This sheet closes the inner side of a chain case beside a row of driven rollers, below a removable guard. Sizes: y from the car's front, z from the floor.

- It runs from y = 100 to 4,983, where a second sheet carries on. It stands on beams with their tops at z = 240, from y = 340 to 2,015 and from 2,235 on.
- The guard's lower edge is at z = 355. Each roller passes through it in a notch 140 wide, open below.
- Nine rollers, 133 in diameter, at z = 413.5; the first at y = 260, pitch 555.6. They lift out upward.
- A gearmotor's nose, 67 in diameter, passes through at y = 4,983, z = 298. It comes in from above and may later sink 10.
- A small cover over that opening, from the shaft's height up, needs an M5 fixing at y = 4,913, z = 338.
- A 4 mm cable passes at y = 165, z = 326.
- Two a year.

Fingers must not reach the chains, yet rollers and gearmotor have to come out upward, so their openings are open at the top. The sheet is 3 mm S235, laser-cut flat and welded to the beams.

Its top edge is at z = 362 and overlaps the guard by 7 mm. That leaves the guard's notches open on both sides of each roller's lower half, so the sheet has an ear 170 mm wide behind each notch, up to z = 400. An arc of 140 mm cut from each ear clears the roller by 3.5 mm.

At the far end is half of a 76 mm opening; the second sheet has the other half. Its round bottom is centred 7 mm below the shaft, so the nose can sink without touching. But until it sinks, 11.5 mm stands open under it, and a chain runs 12 mm behind the sheet, where ISO 13857 asks 100 mm: a fingertip could reach the chain. So a second 6.4 mm hole, at y = 4,913, z = 270, holds a lower cover that is fitted before the gearmotor. This cover is asked of the small cover's designer: 2 mm sheet, 170 mm wide, from z = 251 to 298, with a half-round of 76 mm about the shaft and upright slots that let it sink 10 mm with the nose. It leaves 4.5 mm round the nose, where the standard asks 10 mm, and the chain is 17 mm behind the cover's face. The rollers must not run without it. The second sheet's designer is asked for the same hole on that sheet's side. Once sunk, the cover's lower edge lies 1 mm above the beam, so along its width neither sheet may have a weld on the cover's side. Each 6.4 mm hole takes an M5 clinch nut, since 3 mm is thin for a thread, and a 10 mm hole takes a grommet for the cable.

The part in OpenSCAD (millimetres):

```openscad
// Near apron, drawn flat: x is the car's y, y is its z, and the thickness runs toward the chains.

$fn = 96;

BEAM_H = 160;
BEAM_Z = 80;
DECK = BEAM_Z + BEAM_H;
LINK = 15.875;
TEETH = 16;
ROLLERS = 17;
ROLLER_D = 133;
ROLLER_TOP = 480;
FIRST_ROLLER = 260;
SPAN_LINKS = 35;
ROLLER_PITCH = SPAN_LINKS * LINK;
ROLLER_Z = ROLLER_TOP - ROLLER_D / 2;
ROLLER_YS = [for (k = [0 : ROLLERS - 1]) FIRST_ROLLER + k * ROLLER_PITCH];
NOTCH_D = 140;
DRIVEN = 8;  // the gearmotor stands between this roller and the next, one tooth's angle below them
FEED_Y = ROLLER_YS[DRIVEN] + ROLLER_PITCH / 2;
FEED_ANGLE = 360 / TEETH;
FEED_Z = ROLLER_Z - ROLLER_PITCH / 2 * tan(FEED_ANGLE);
APRON_T = 3;
APRON_START = 100;
APRON_TOP = 362;
EAR_W = 170;
EAR_TOP = 400;
NOSE_D = 76;
NOSE_DROP = 7;
NOSE_SCREW = [70, 40];
LOW_SCREW = [70, -28];  // for the lower cover, which shuts the gap under the gearmotor's nose
GROMMET_D = 10;
GROMMET = [165, 326];
CLINCH_D = 6.4;

start = APRON_START;
end = FEED_Y;
rollers = [for (y = ROLLER_YS) if (start < y && y < end) y];

module circles(d, places) {
    for (p = places)
        translate(p) circle(d = d);
}

module nose() {
    translate([FEED_Y, FEED_Z - NOSE_DROP]) {
        circle(d = NOSE_D);
        translate([-NOSE_D / 2, 0]) square(NOSE_D);
    }
}

linear_extrude(APRON_T)
    difference() {
        union() {
            translate([start, DECK]) square([end - start, APRON_TOP - DECK]);
            for (y = rollers)
                translate([y - EAR_W / 2, DECK]) square([EAR_W, EAR_TOP - DECK]);
        }
        circles(NOTCH_D, [for (y = rollers) [y, ROLLER_Z]]);
        nose();
        circles(GROMMET_D, [GROMMET]);
        circles(CLINCH_D, [for (s = [NOSE_SCREW, LOW_SCREW]) [FEED_Y - s[0], FEED_Z + s[1]]]);
    }
```
